Free-running wheel in the steered fork of a pool-floor robot. Datum: axle centre, midway between the fork's cheeks, mm.

- Axle: a fixed plastic pin, 5 dia.
- Cheeks: inner faces 30 apart.
- Fork's roof: 26.5 above the axle.
- Floor: 26 below the axle with the robot level. The tread must clear it by 1, so that the robot can rock onto either end.
- Under water it carries 0.5 N and steers the robot, so it must roll freely.
- On land, set down full of water, it may take 40 N.
- Chlorinated water with grit; tiles and soft liners.
- Quantity: 60,000 a year.

With the floor 26 mm below and 1 mm of clearance wanted, the diameter is 50 mm. That leaves 1.5 mm under the fork's roof. ABS is light and rigid enough, and turns on the plastic pin without grease.

The running part is a disc 3 mm thick with rounded edges, set 11.5 mm to one side. A hollow 26 mm drum with four ribs fills the rest of the fork.

An offset disc tries to tilt the wheel: 40 N x 11.5 mm = 460 N mm. The hub therefore runs almost from cheek to cheek, 29.2 mm, so that the pin supports it on both sides of the disc. It leaves 0.4 mm a side.

The bore is 5.3 mm in the middle and widens toward both ends, where two core pins withdraw. The play also lets grit pass.

The part in CadQuery (millimetres):

```python
"""End wheel. About Z: a thin running disc, and a drum that fills the fork."""

import math
import cadquery as cq

WHEEL_D = 50
AXLE_D = 5
AXLE_PLAY = 0.3
DISC_Y = 11.5
DISC_T = 3
DRUM_D = 26
FORK_W = 36
FORK_T = 3
RIM_R = 1.3


def tan(degrees):
    return math.tan(math.radians(degrees))


r, drum, end = WHEEL_D / 2, DRUM_D / 2, FORK_W / 2 - FORK_T - 0.4
low, high = DISC_Y - DISC_T / 2, DISC_Y + DISC_T / 2

# The bore is narrowest in the middle, where the mould's two pins meet.
bore = (AXLE_D + AXLE_PLAY) / 2
mouth = bore + end * tan(0.55)

wheel = (
    cq.Workplane("XZ")
    .moveTo(bore, 0)
    .lineTo(mouth, -end)
    .lineTo(4.6, -end)
    .lineTo(4.9, low)
    .lineTo(drum - 2.4, low)
    .lineTo(drum - 1.9, 1 - end)
    .lineTo(drum - 0.2, 1 - end)
    .lineTo(drum + 0.2, low)
    .lineTo(r - RIM_R, low)
    .tangentArcPoint((r, low + RIM_R), relative=False)
    .lineTo(r, high - RIM_R)
    .tangentArcPoint((r - RIM_R, high), relative=False)
    .lineTo(5, high)
    .lineTo(4.9, end)
    .lineTo(mouth, end)
    .close()
    .revolve(360, (0, 0, 0), (0, 1, 0))
)

# Ribs between hub and drum, which narrow away from the disc.
x0, x1, rib_t = 4, drum - 1, 1.6
z0, z1 = low + 0.5, 3 - end
d = (z0 - z1) * tan(0.6)
rib = (
    cq.Workplane("XY", origin=((x0 + x1) / 2, 0, z0))
    .rect(x1 - x0, rib_t)
    .workplane(offset=z1 - z0)
    .rect(x1 - x0 - 2 * d, rib_t - 2 * d)
    .loft(ruled=True)
)
for a in range(0, 360, 90):
    wheel = wheel.union(rib.rotate((0, 0, 0), (0, 0, 1), a))

result = wheel
```
